This block ties a ball screw and its servo motor to a slider's base; 1,000 a year. Take x from its face toward the carriage, z from the base's underside. It stands on a floor at z 6 in a 58 mm channel whose sides end at z 36, under covers at z 47 that leave a 34 mm slot. Over the slot, as far as x 35, lies a sealing strip, its underside at z 49.9, which the block supports. On the axis, z 26.5, it takes 190 N and 4 J hits. Two 8 × 22 × 7 mm bearings fill x 1 to 15, under a cap with M3 screws 22 mm square. The screw's lock nut, 13 mm across flats, follows at x 15 to 19. A 20 mm coupling, x 20 to 39, is tightened from above. The motor mounts at x 55: spigot 30 mm, four M4 on a 46 mm circle. The floor has M4 threads at x 6 and 30 and 4 mm pins at x 18, y ±23. On top go M4 screws at x 23.5, y ±13 and x 14, y ±30, and an M3 earth screw at x 40, y 11. A key must pass at y ±7, 14 mm above and below the axis.

Screw and motor must share one axis, so a single block holds both. It is cut from a 6063 extrusion that already has the axis bore and four 4 mm key passages, then milled and bored from its ends.

The 22 mm bearing seat is 15 mm deep: two 7 mm bearings and 1 mm for the cap's spigot. Behind it a shoulder 2 mm thick, bored to 19 mm, backs the outer rings and lets a lock nut through. A 25 mm room follows for the 20 mm coupling, then the motor's 30 mm spigot bore.

A window 12 mm wide opens above the coupling for its set screws. Pins fix the block's place on the base, and four M4 screws in deep counterbores hold it down. The 4 J hit must be tested. Wings at z 47 support the covers and take the outer M4 threads. The earth thread and the pad round it are masked when the block is anodised, so that the lug meets bare metal.

The part in build123d (millimetres):

```python
"""Bearing housing."""

from collections import namedtuple
from build123d import *

FRONT = (-1, 0, 0)
REAR = (1, 0, 0)
DOWN = (0, 0, -1)
UP = (0, 0, 1)
SIDES = (-1, 1)
PITCH = {2.5: 0.45, 3: 0.5, 4: 0.7, 5: 0.8, 6: 1}
LEAD_IN = 0.4
HEIGHT = 50
LIP_Z = 36
COVER_UNDER = 47
STRIP_T = 0.1
STRIP_Z = HEIGHT - STRIP_T
CLAMP_SCREW_Y = 13
FLOOR, CHANNEL, SLOT = 6, 29, 17  # floor, half channel and half slot
AXIS_Z = 26.5
KEY_WAY = 4
NUT_SCREWS = [(a * 7, AXIS_Z + b * 14) for a in SIDES for b in SIDES]
HOUSING_X, HOUSING_L, HOUSING_WING, HOUSING_BORE = -120, 55, 36, 14
FIXED_BEARING = (8, 22, 7)
BEARING_CAP_SPIGOT = 1
BEARING_CAP_SCREW = 11
HOLD_Y = 23
HOLD_SEAT_Z = 25.6
HOUSING_HOLDS = (6, 30)
HOUSING_PIN_X = 18
COUPLING_X = -100
COUPLING_L = 19
SERVO_SPIGOT = 30
SERVO_PCD = 46
SERVO_SCREWS = [(a * SERVO_PCD / 2 ** 1.5, b * SERVO_PCD / 2 ** 1.5) for a in SIDES for b in SIDES]
REAR_CLAMP_X = -96.5
HOUSING_EARTH = (-80, 11, STRIP_Z)
HOOD_SCREW_X = -106
HOOD_SCREW_Y = 30
Holes = namedtuple("Holes", "name kind d depth into points pitch", defaults=(None,))
Pocket = namedtuple("Pocket", "name x y z r into", defaults=(DOWN,))


def at(point, direction=UP):
    """The place at a point whose z axis has that direction."""
    return Plane(point, z_dir=direction).location


def about(middle, size):
    return (middle - size / 2, middle + size / 2)


def symmetric(half):
    """A whole outline from its right half."""
    return half + [(-x, *rest) for x, *rest in reversed(half)]


def rectangle(x, y, r=0):
    return [(x[0], y[0], r), (x[1], y[0], r), (x[1], y[1], r), (x[0], y[1], r)]


def outline(corners, plane=Plane.XY):
    """A sketch through corners (x, y) or (x, y, radius)."""
    with BuildSketch() as sketch:
        Polygon(*[c[:2] for c in corners], align=None)
        for x, y, *r in corners:
            if r and r[0]:
                fillet(sketch.vertices().sort_by_distance((x, y, 0))[0], r[0])
    return plane * sketch.sketch


def rod(d, start, end, place=Location(), mode=Mode.ADD):
    with Locations(place * Pos(0, 0, (start + end) / 2)):
        Cylinder(d / 2, abs(end - start), mode=mode)


def pilot(holes):
    """Diameter and depth of the tap drill."""
    pitch = holes.pitch or PITCH[holes.d]
    return round((holes.d - pitch) * 20) / 20, holes.depth + 2.5 * pitch


def drill(*groups):
    """Kinds: drill, flat (a counterbore), sink (90 degrees), tap, and ream or bore, which have a lead-in."""
    for h in groups:
        profile = [(h.d, 0), (h.d, h.depth)]
        if h.kind == "tap":
            profile += [(pilot(h)[0], h.depth), pilot(h)]
        elif h.kind in ("ream", "bore"):
            profile = [(h.d + 2 * LEAD_IN, 0), (h.d, LEAD_IN), (h.d, h.depth)]
        elif h.kind == "sink":
            profile = [(h.d, 0), (h.d - 2 * h.depth, h.depth)]
        tool = Solid.revolve(Face(Wire.make_polygon([(0, 0, 0), *[(d / 2, 0, z) for d, z in profile], (0, 0, profile[-1][1])])), 360, Axis.Z)
        add([at(p, h.into) * tool for p in h.points], mode=Mode.SUBTRACT)


def mill(*pockets):
    for p in pockets:
        k = [abs(v) for v in p.into].index(1)
        a, b, c = [(p.x, p.y, p.z)[(k + i) % 3] for i in (1, 2, 0)]
        plane = (Plane.YZ, Plane.ZX, Plane.XY)[k].offset(c[0])
        r = min(p.r, (a[1] - a[0]) / 2 - 0.005, (b[1] - b[0]) / 2 - 0.005)
        extrude(outline(rectangle(a, b, r), plane), c[1] - c[0], dir=plane.z_dir, mode=Mode.SUBTRACT)


END_BLOCK_VOIDS = [(0, AXIS_Z, HOUSING_BORE), *[(y, z, KEY_WAY) for y, z in NUT_SCREWS]]


def end_block_outline(stock=0):
    """One extrusion gives this housing and the block at the screw's other end. stock: what the die leaves on its underside."""
    side, tongue = CHANNEL - 0.2, SLOT - 0.5
    return symmetric([(side - 1.5 - stock, FLOOR - stock), (side, FLOOR + 1.5), (side, LIP_Z + 0.5, 0.5), (HOUSING_WING, LIP_Z + 0.5, 1),
                      (HOUSING_WING, COVER_UNDER, 1), (tongue, COVER_UNDER), (tongue, STRIP_Z)])


def hold_down(places, name="hold-down", kind="drill", d=4.5):
    points = [(x, side * HOLD_Y) for x in places for side in SIDES]
    return [Holes(name, "flat", 7.5, COVER_UNDER - HOLD_SEAT_Z, DOWN, [(x, y, COVER_UNDER) for x, y in points]),
            Holes(name, kind, d, HOLD_SEAT_Z - FLOOR + 0.5, DOWN, [(x, y, HOLD_SEAT_Z) for x, y in points])]


def clamp_threads(x):
    return Holes("strip clamp", "tap", 4, 7, DOWN, [(x, side * CLAMP_SCREW_Y, STRIP_Z) for side in SIDES])


BEARING_CAP_SCREWS = [(a * BEARING_CAP_SCREW, b * BEARING_CAP_SCREW) for a in SIDES for b in SIDES]
HOUSING_SEAT = BEARING_CAP_SPIGOT + 2 * FIXED_BEARING[2]
HOUSING_WINDOW = Pocket("coupling window", (COUPLING_X - HOUSING_X - 0.5, COUPLING_X - HOUSING_X + COUPLING_L), about(0, 12), (AXIS_Z + 9, STRIP_Z), 4)
HOUSING_HOLES = [
    Holes("bearing seat", "bore", FIXED_BEARING[1], HOUSING_SEAT, REAR, [(0, 0, AXIS_Z)]),
    Holes("bearing cap", "tap", 3, 8, REAR, [(0, y, AXIS_Z + z) for y, z in BEARING_CAP_SCREWS]),
    Holes("shoulder", "flat", 19, HOUSING_SEAT + 3, REAR, [(0, 0, AXIS_Z)]),
    Holes("coupling room", "flat", 25, HOUSING_L - HOUSING_SEAT - 2, FRONT, [(HOUSING_L, 0, AXIS_Z)]),
    Holes("motor spigot", "bore", SERVO_SPIGOT, 3, FRONT, [(HOUSING_L, 0, AXIS_Z)]),
    Holes("motor", "tap", 4, 8.5, FRONT, [(HOUSING_L, y, AXIS_Z + z) for y, z in SERVO_SCREWS]),
    *hold_down(HOUSING_HOLDS), *hold_down([HOUSING_PIN_X], "pins", "ream", 4), clamp_threads(REAR_CLAMP_X - HOUSING_X),
    Holes("earth", "tap", 3, 6.2, DOWN, [(HOUSING_EARTH[0] - HOUSING_X, *HOUSING_EARTH[1:])]),
    Holes("motor cover", "tap", 4, 7.3, DOWN, [(HOOD_SCREW_X - HOUSING_X, side * HOOD_SCREW_Y, COVER_UNDER) for side in SIDES])]
length = HOUSING_L
holes = HOUSING_HOLES
pockets = [HOUSING_WINDOW]

with BuildPart() as end:
    extrude(outline(end_block_outline(), Plane.YZ), length, dir=REAR)
    for y, z, d in END_BLOCK_VOIDS:
        rod(d, 0, length, at((0, y, z), REAR), Mode.SUBTRACT)
    drill(*holes)
    mill(*pockets)

result = end.part
```
